Four diagonal ties carry the floor of an underwater vehicle from its lifting beam when a davit hoists it.

- Each tie joins two bought rod eyes whose centres lie 344.4 mm apart.
- Each eye has an M6 female shank that ends 30 mm from the eye's centre; its thread is 16 mm deep.
- Pull: 790 N, a quarter of a 2.5 kN hoist at 38° from vertical.
- The length must allow for tolerances in the plastic frame.
- Used in sea water.
- 160 a year.

A pure pull between two eyes asks for nothing more than a straight rod. I use 6 mm stainless 316, which needs no coating in the sea. It is fed, cut, threaded and chamfered on the wire machine, with no bend.

The M6 thread has 20.1 mm² of section, so 790 N gives 39 MPa, far below the steel's yield.

At 310 mm long, each end stops 17.2 mm from its eye's centre. That puts 12.8 mm of thread in the shank, over two diameters, and leaves 3.2 mm before the hole's bottom for adjustment. Both threads are right-handed. The length is set before fitting, by turning an eye half a turn at a time, which moves it 0.5 mm.

CAD program (build123d, mm):

```python
"""Stay."""

import math
from functools import cache
from build123d import *

PLATE = 15
INNER = 247
FLOOR_Z = 205
DECK_Z = 530
FLOOR_TOP = FLOOR_Z + PLATE
BEAM_H = 40
BEAM_Z = DECK_Z - BEAM_H
RAIL = 18
STAY_FOOT, STAY_HEAD = (INNER - 10, FLOOR_TOP + RAIL / 2), (27, BEAM_Z + 12)
STAY_D = 6
EYE_THREAD = (16, 30)
STAY_L = round(math.dist(STAY_FOOT, STAY_HEAD) - 2 * EYE_THREAD[0] - 2)


def outline(corners, soften=fillet):
    """A sketch through corners (x, y); a third number rounds or chamfers that corner."""
    with BuildSketch() as sketch:
        Polygon(*[corner[:2] for corner in corners], align=None)
        for x, y, *size in corners:
            if size:
                soften(sketch.vertices().sort_by_distance((x, y, 0))[0], size[0])
    return sketch.sketch


def turn(*corners, soften=chamfer, mode=Mode.ADD):
    """Revolves corners (diameter, z, chamfer) about Z."""
    revolve(Plane.XZ * outline([(d / 2, z, *size) for d, z, *size in corners], soften), Axis.Z, mode=mode)


@cache
def make_stay():
    with BuildPart() as part:
        turn((0, -STAY_L / 2), (STAY_D, -STAY_L / 2, 0.5), (STAY_D, STAY_L / 2, 0.5), (0, STAY_L / 2))
    return part.part


result = make_stay()
```
